This wheel drives one rubber track of a remote-controlled mower. Two per machine, 600 a year.

- **Track:** 60 mm pitch. Its inner face runs 70 mm from the axis, and its drive windows are 26 mm long and 15 mm wide. Guide horns leave a 17 mm channel along the middle.
- **Turning:** 150 rpm; 38 N m continuous, 76 N m peak, in both directions.
- **Shaft:** 25 mm, with an 8 × 7 × 28 mm key standing 3 mm proud.
- **Axial room, from the track's middle:** a shaft collar at 24 mm on the inner side and a bearing housing at 11 mm on the outer side. The wheel must not creep along the shaft.
- **Dirt:** mud, stones and salt.

Eight teeth match 60 mm links on a 140 mm wheel: 8 × 60 / 2π gives a pitch radius of 76 mm, in the middle of the band. The web and teeth are 12 mm thick, leaving 2.5 mm to the horns on each side.

Peak pull is 76 / 0.076 = 1,000 N. If one tooth takes it all at its tip, bending at the 18.8 mm wide root is about 16 MPa. The teeth taper to 10 mm so that they enter and leave the windows freely.

Investment casting in steel forms teeth, web, six 26 mm openings and hub together. Only the bore, hub faces, keyway and thread are machined.

The hub is 34 mm long and reaches the inner collar. The key's 20 mm straight length bears at 6,080 N / 60 mm² = 101 MPa. An M6 set screw presses on the key through 6.2 mm of hub wall and stops the wheel creeping outward.

CAD program (CadQuery, mm):

```python
"""Sprocket. The hub's long side is -z."""

import cadquery as cq

SPROCKET_D, SPROCKET_T, SPROCKET_TEETH, TOOTH = 140, 12, 8, 11
HUB_D, HUB_IN, HUB_OUT, SET_SCREW_AT = 44, 24, 10, 15
SHAFT_D = 25
KEY_W = 8
KEYWAY_TO = SHAFT_D / 2 + 3.3


def keyway(start, end):
    """The keyway of a 25 mm bore along z, toward +x."""
    return (
        cq.Workplane("XY", origin=(0, 0, start))
        .center(KEYWAY_TO / 2, 0)
        .rect(KEYWAY_TO, KEY_W + 0.02)
        .extrude(end - start)
    )


def sprocket_wheel(stock=0):
    """Teeth, web and hub, with so much stock on the hub's ends."""
    r, root, hub_r, fillet = SPROCKET_D / 2, SPROCKET_T / 2, HUB_D / 2, 2
    web = (
        cq.Workplane("XY", origin=(0, 0, -root))
        .circle(r)
        .polarArray(44, 30, 360, 6)
        .circle(13)
        .extrude(SPROCKET_T)
    )
    tooth = (
        cq.Workplane("XY", origin=(0, 0, -root))
        .polyline([(r - 4, -11), (r + TOOTH, -5), (r + TOOTH, 5), (r - 4, 11)])
        .close()
        .extrude(SPROCKET_T)
        .edges("|Z and >X")
        .fillet(3)
    )
    for i in range(SPROCKET_TEETH):
        web = web.union(tooth.rotate((0, 0, 0), (0, 0, 1), i * 360 / SPROCKET_TEETH))
    hub = (
        cq.Workplane("XZ")
        .moveTo(0, -HUB_IN - stock)
        .lineTo(hub_r, -HUB_IN - stock)
        .lineTo(hub_r, -root - fillet)
        .tangentArcPoint((hub_r + fillet, -root), relative=False)
        .lineTo(hub_r + 4, -root)
        .lineTo(hub_r + 4, root)
        .lineTo(hub_r + fillet, root)
        .tangentArcPoint((hub_r, root + fillet), relative=False)
        .lineTo(hub_r, HUB_OUT + stock)
        .lineTo(0, HUB_OUT + stock)
        .close()
        .revolve(360, (0, 0), (0, 1))
    )
    return web.union(hub)


bore = (
    cq.Workplane("XZ")
    .polyline([
        (0, -HUB_IN),
        ((SHAFT_D + 1) / 2, -HUB_IN),
        (SHAFT_D / 2, 0.5 - HUB_IN),
        (SHAFT_D / 2, HUB_OUT),
        (0, HUB_OUT),
    ])
    .close()
    .revolve(360, (0, 0), (0, 1))
)
set_screw = cq.Workplane("YZ").center(0, -SET_SCREW_AT).circle(3).extrude(HUB_D / 2)

wheel = sprocket_wheel().cut(bore).cut(keyway(-HUB_IN, HUB_OUT)).cut(set_screw)

result = wheel
```
